This is the pressure housing of a DN80 water valve, clamped 46 mm long between pipe flanges by M16 bolts on 160 mm (22.5° off the stem) or 150 mm (45°); it carries 16 bar, 3.9 kN on each inner bush and 40 Nm from the operator, in damp plant rooms, 10,000 a year. Heights are from the pipe axis: 15 mm long bushes of 14, 16 and 18 mm outside start at -65.5, 50.5 and 124; a 19.8 mm stem collar, with a 2.5 mm O-ring on a 16 mm floor, runs from 140 to 149; a 29.5×1.5 mm washer lies at 149.5 under a DIN 472 30×1.2 circlip at 151.2; an ISO 5211 F05 operator sits at 158. A 98.1 mm seat cartridge is pressed in along the pipe, and a 25 mm nameplate is held by 2×4 mm grooved pins 20 mm apart at 117.5.

A ring, ears, neck and top flange in one piece suit a sand casting. Ductile iron takes the pressure easily: at 16 bar the thinnest 3 mm lip at the faces sees 1.6 × 98 / 6 = 26 MPa. The mould parts through the 16 mm thick ears, so the ring, the ears and the bottom boss's end draft 2° both ways and the 21 mm bolt holes are cast.

The cartridge's bore is a plain 98 mm, open at both ends. Every stem bore is cut from the top and grows upwards, so each bush passes the seats above its own and stops on a shoulder. The bottom stays blind and needs no seal.

The O-ring's 20 mm bore leaves 2 mm for the 2.5 mm cord, a 20% squeeze, and a 60° mouth leads it in. Above it, the flange's 11.5 mm holds the washer's pocket and the circlip's groove. Both are cut 0.2 mm larger across, to leave room for the epoxy. The plate's pin holes are 5 mm deep and stop short of the stem bore.

CAD program (CadQuery, mm):

```python
"""Body."""

import math
import cadquery as cq

LENGTH = 46  # face to face, EN 558 series 20, between weld-neck flanges of EN 1092-1 type 11
COAT = 0.1  # epoxy all over, but for the seat bore and the stem bore; recess, pocket and groove leave room for it
FACE_D, BORE_D, LEAD_IN = 105, 98, 0.5
RING_D, RING_W, RING_ROUND = 122, 42, 2.5
RIB_D, WEB_T = 129, 16
EAR_REACH, EAR_R, EAR_ROOT_R, EAR_HOLE_D = 93.5, 18.5, 10, 21
PN16_CIRCLE, PN16_ANGLE = 160, 22.5  # M16 bolts of EN 1092 PN10/16 DN80; angle from the stem
PN6_CIRCLE, PN6_ANGLE = 150, 45  # M16 bolts of EN 1092 PN6 DN80
NECK_W, NECK_T, STRIP_W, STRIP_Y, BOSS_D = 34.5, 26, 17, 15, 33
PAD_W, PAD_H, PAD_Z, PAD_R = 30, 31, 117.5, 2.5
FOOT, TOP = 96, 158  # from the pipe's axis to the end of the bottom boss, and to the top flange
DRAFT, ROOT_R, NECK_FILLET, EDGE_R, SMALL_R, FOOT_R = 2, 2, 1.5, 1.5, 1, 0.5
FLANGE_D, FLANGE_T, FLANGE_EDGE = 65, 11.5, 0.8  # ISO 5211 F05
F05_CIRCLE, F05_HOLE_D, RECESS_D, RECESS_H = 50, 7, 35, 3  # ISO 5211 F05
COLLAR_D, COLLAR_H = 38, 1.5  # cast root inside the flange's machined underside
POCKET_D, POCKET_Z = 30 + 2 * COAT, 149.5
GROOVE_D, GROOVE_W, GROOVE_Z = 31.4 + 2 * COAT, 1.3 + 2 * COAT, 151.2
FOOT_BUSH_OD, NECK_BUSH_OD, TOP_BUSH_OD = 14, 16, 18
BUSH_L, BUSH_Z, TOP_BUSH_Z = 15, 50.5, 124
BUSH_LEAD = 0.3
RELIEF, DRILL_POINT = 0.5, 118  # above its seat the bore is wider than the bush; each step is a drill's cone
SEAL_D, SEAL_MOUTH_D, SEAL_MOUTH_ANGLE = 20, 21.5, 60  # the O-ring's bore above all the bushes, and its lead-in
SEAL_Z, RELIEF_Z, BORE_END = TOP_BUSH_Z + BUSH_L + LEAD_IN, BUSH_Z + BUSH_L, -BUSH_Z - BUSH_L
RIVET_X = (-10, 10)
RIVET_D = 2
RIVET_HOLE_H = 5


def tan(degrees):
    return math.tan(math.radians(degrees))


def from_stem(angle, reach, aside=0):
    """The point (x, z) out along a ray at an angle from the stem, and aside of that ray."""
    a = math.radians(angle)
    return reach * math.sin(a) + aside * math.cos(a), reach * math.cos(a) - aside * math.sin(a)


def join(body, part, radius):
    """Fuse a part to the body and round the edges where their faces meet."""
    skins = [cq.Compound.makeCompound(shape.faces().vals()) for shape in (body, part)]

    def is_joint(edge):
        middle = cq.Vertex.makeVertex(*edge.positionAt(0.5).toTuple())
        return all(middle.distance(skin) < 0.001 for skin in skins)

    return body.union(part).edges().filter(is_joint).fillet(radius)


def ear_outline(depth):
    """The outline of the rib and its ears at a depth from the parting, drawn in by the draft."""
    inset = depth * tan(DRAFT)
    reach, ear_r = EAR_REACH - inset, EAR_R - inset
    rib_r, root_r = RIB_D / 2 - inset, EAR_ROOT_R + inset
    root = math.sqrt((rib_r + root_r) ** 2 - (ear_r + root_r) ** 2)
    on_rib = rib_r / (rib_r + root_r)
    shoulder = (reach - ear_r) * tan(PN16_ANGLE)
    quarter = [
        from_stem(PN6_ANGLE, root * on_rib, (ear_r + root_r) * on_rib),
        from_stem(PN6_ANGLE, root, ear_r),
        from_stem(PN6_ANGLE, reach - ear_r, ear_r),
        from_stem(PN6_ANGLE, reach),
        from_stem(PN6_ANGLE, reach, -shoulder),
        (shoulder, reach),
    ]
    (rib_x, rib_z), *ears = quarter + [(-x, z) for x, z in reversed(quarter)]
    outline = cq.Workplane("XZ", origin=(0, -depth, 0)).moveTo(rib_x, -rib_z)
    for end in (1, -1):
        outline = outline.threePointArc((end * rib_r, 0), (end * rib_x, end * rib_z))
        for i, (x, z) in enumerate(ears):  # arcs and lines by turns
            if i % 2:
                outline = outline.lineTo(end * x, end * z)
            else:
                outline = outline.tangentArcPoint((end * x, end * z), relative=False)
    return outline.close().val()


def ear_web():
    """The rib round the ring and its four ears, drafted both ways from the parting."""
    depth = WEB_T / 2
    holes = [from_stem(side * angle, end * circle / 2)
             for circle, angle in ((PN16_CIRCLE, PN16_ANGLE), (PN6_CIRCLE, PN6_ANGLE))
             for end in (1, -1) for side in (1, -1)]
    web = cq.Workplane(obj=cq.Solid.makeLoft([ear_outline(0), ear_outline(depth)], True))
    web = web.faces("<Y").edges().fillet(EDGE_R)
    for x, z in holes:
        hole = cq.Solid.makeCone(EAR_HOLE_D / 2, EAR_HOLE_D / 2 + depth * tan(DRAFT), depth,
                                 cq.Vector(x, 0, z), cq.Vector(0, -1, 0))
        web = web.cut(cq.Workplane(obj=hole))
    web = web.newObject(web.faces("<Y").val().innerWires()).edges().fillet(SMALL_R)
    return web.mirror("XZ", union=True)


def front_outline(depth, root, reach):
    """Half the outline of the front strip and its pad at a depth from the parting."""
    inset = depth * tan(DRAFT)
    strip, pad = STRIP_W / 2 - inset, PAD_W / 2 - inset
    low, high = PAD_Z - PAD_H / 2 + inset, PAD_Z + PAD_H / 2 - inset
    inner, outer = PAD_R + inset, PAD_R - inset
    return (
        cq.Workplane("XZ", origin=(0, -depth, 0))
        .moveTo(0, root)
        .lineTo(strip, root)
        .lineTo(strip, low - inner)
        .tangentArcPoint((inner, inner))
        .lineTo(pad - outer, low)
        .tangentArcPoint((outer, outer))
        .lineTo(pad, high - outer)
        .tangentArcPoint((-outer, outer))
        .lineTo(strip + inner, high)
        .tangentArcPoint((-inner, inner))
        .lineTo(strip, reach)
        .lineTo(0, reach)
        .close()
        .val()
    )


def neck_bar():
    """An oval bar with a flat strip each side; the front one widens to the nameplate's pad."""
    root, reach = BORE_D / 2, TOP - RECESS_H
    outlines = [front_outline(depth, root, reach) for depth in (0, STRIP_Y)]
    front = cq.Workplane(obj=cq.Solid.makeLoft(outlines, True)).mirror("YZ", union=True)
    foot, crest = STRIP_W / 2, STRIP_W / 2 - STRIP_Y * tan(DRAFT)
    rear = (
        cq.Workplane("XY", origin=(0, 0, root))
        .polyline([(-foot, 0), (foot, 0), (crest, STRIP_Y), (-crest, STRIP_Y)])  # rear strip
        .close()
        .extrude(reach - root)
    )
    oval = cq.Workplane("XY", origin=(0, 0, root)).slot2D(NECK_W, NECK_T).extrude(reach - root)
    neck = join(oval, front.union(rear), ROOT_R)
    return (
        neck.faces("<Y or >Y")
        .edges()
        .filter(lambda e: root + 1 < e.Center().z < reach - 1)
        .fillet(SMALL_R)
    )


def body_outside():
    """The body without its bores and drilled holes."""
    ring_edge = RING_D / 2 - RING_W / 2 * tan(DRAFT)
    ring = (
        cq.Workplane("XY")
        .moveTo(0, 0)
        .lineTo(RING_D / 2, 0)
        .lineTo(ring_edge, RING_W / 2)
        .lineTo(FACE_D / 2 + EDGE_R, RING_W / 2)
        .tangentArcPoint((-EDGE_R, EDGE_R))
        .lineTo(FACE_D / 2, LENGTH / 2)
        .lineTo(0, LENGTH / 2)
        .close()
        .revolve(360, (0, 0, 0), (0, 1, 0))
        .edges(cq.selectors.RadiusNthSelector(-2))
        .fillet(RING_ROUND)
        .mirror("XZ", union=True)
    )
    body = join(ring, ear_web(), ROOT_R)

    flange = (
        cq.Workplane("XY", origin=(0, 0, TOP - FLANGE_T))
        .circle(FLANGE_D / 2)
        .extrude(FLANGE_T)
        .edges("%CIRCLE")
        .chamfer(FLANGE_EDGE)
    )
    collar = (
        cq.Workplane("XY", origin=(0, 0, TOP - FLANGE_T - COLLAR_H))
        .circle(COLLAR_D / 2)
        .extrude(COLLAR_H)
    )
    body = join(body.union(flange.union(collar)), neck_bar(), NECK_FILLET)

    boss = cq.Workplane("XY").circle(BOSS_D / 2).extrude(-TOP)
    body = join(body, boss, NECK_FILLET)
    below = (
        cq.Workplane("YZ")
        .polyline([
            (0, -FOOT),
            (BOSS_D, -FOOT + BOSS_D * tan(DRAFT)),
            (BOSS_D, -TOP - 1),
            (-BOSS_D, -TOP - 1),
            (-BOSS_D, -FOOT + BOSS_D * tan(DRAFT)),
        ])
        .close()
        .extrude(BOSS_D, both=True)
    )
    return (
        body.cut(below)
        .edges()
        .filter(lambda e: e.BoundingBox().zmax < 1 - FOOT and abs(e.Center().y) > 1)
        .fillet(FOOT_R)
    )


pipe_bore = (
    cq.Workplane("XY")
    .polyline([
        (0, -LENGTH / 2),
        (BORE_D / 2 + LEAD_IN, -LENGTH / 2),
        (BORE_D / 2, -LENGTH / 2 + LEAD_IN),
        (BORE_D / 2, LENGTH / 2 - LEAD_IN),
        (BORE_D / 2 + LEAD_IN, LENGTH / 2),
        (0, LENGTH / 2),
    ])
    .close()
    .revolve(360, (0, 0, 0), (0, 1, 0))
)

# diameters and heights of the stem bore, from the drill's point up to the flange
drill, mouth = 2 * tan(DRILL_POINT / 2), 2 * tan(SEAL_MOUTH_ANGLE / 2)
stem_steps = [
    (0, BORE_END - FOOT_BUSH_OD / drill),
    (FOOT_BUSH_OD, BORE_END),
    (FOOT_BUSH_OD, -BUSH_Z - RELIEF / drill),
    (FOOT_BUSH_OD + RELIEF, -BUSH_Z),
    (FOOT_BUSH_OD + RELIEF, BUSH_Z - (NECK_BUSH_OD - FOOT_BUSH_OD - RELIEF) / drill),
    (NECK_BUSH_OD, BUSH_Z),
    (NECK_BUSH_OD, RELIEF_Z - RELIEF / drill),
    (NECK_BUSH_OD + RELIEF, RELIEF_Z),
    (NECK_BUSH_OD + RELIEF, TOP_BUSH_Z),
    (TOP_BUSH_OD, TOP_BUSH_Z),
    (TOP_BUSH_OD, SEAL_Z - 2 * BUSH_LEAD / mouth),
    (TOP_BUSH_OD + 2 * BUSH_LEAD, SEAL_Z),
    (SEAL_D, SEAL_Z),
    (SEAL_D, POCKET_Z - (SEAL_MOUTH_D - SEAL_D) / mouth),
    (SEAL_MOUTH_D, POCKET_Z),
    (POCKET_D, POCKET_Z),
    (POCKET_D, GROOVE_Z),
    (GROOVE_D, GROOVE_Z),
    (GROOVE_D, GROOVE_Z + GROOVE_W),
    (POCKET_D, GROOVE_Z + GROOVE_W),
    (POCKET_D, TOP - RECESS_H),
    (RECESS_D + 2 * COAT, TOP - RECESS_H),
    (RECESS_D + 2 * COAT, TOP),
    (0, TOP),
]
stem_bore = (
    cq.Workplane("XZ")
    .polyline([(d / 2, z) for d, z in stem_steps])
    .close()
    .revolve(360, (0, 0, 0), (0, 1, 0))
)

flange_holes = (
    cq.Workplane("XY", origin=(0, 0, TOP))
    .polarArray(F05_CIRCLE / 2, 45, 360, 4)
    .circle(F05_HOLE_D / 2)
    .extrude(-FLANGE_T)
)

rivet_holes = (
    cq.Workplane("XZ", origin=(0, RIVET_HOLE_H - STRIP_Y, 0))
    .pushPoints([(x, PAD_Z) for x in RIVET_X])
    .circle(RIVET_D / 2)
    .extrude(RIVET_HOLE_H)
)

result = body_outside().cut(pipe_bore).cut(stem_bore).cut(flange_holes).cut(rivet_holes)
```
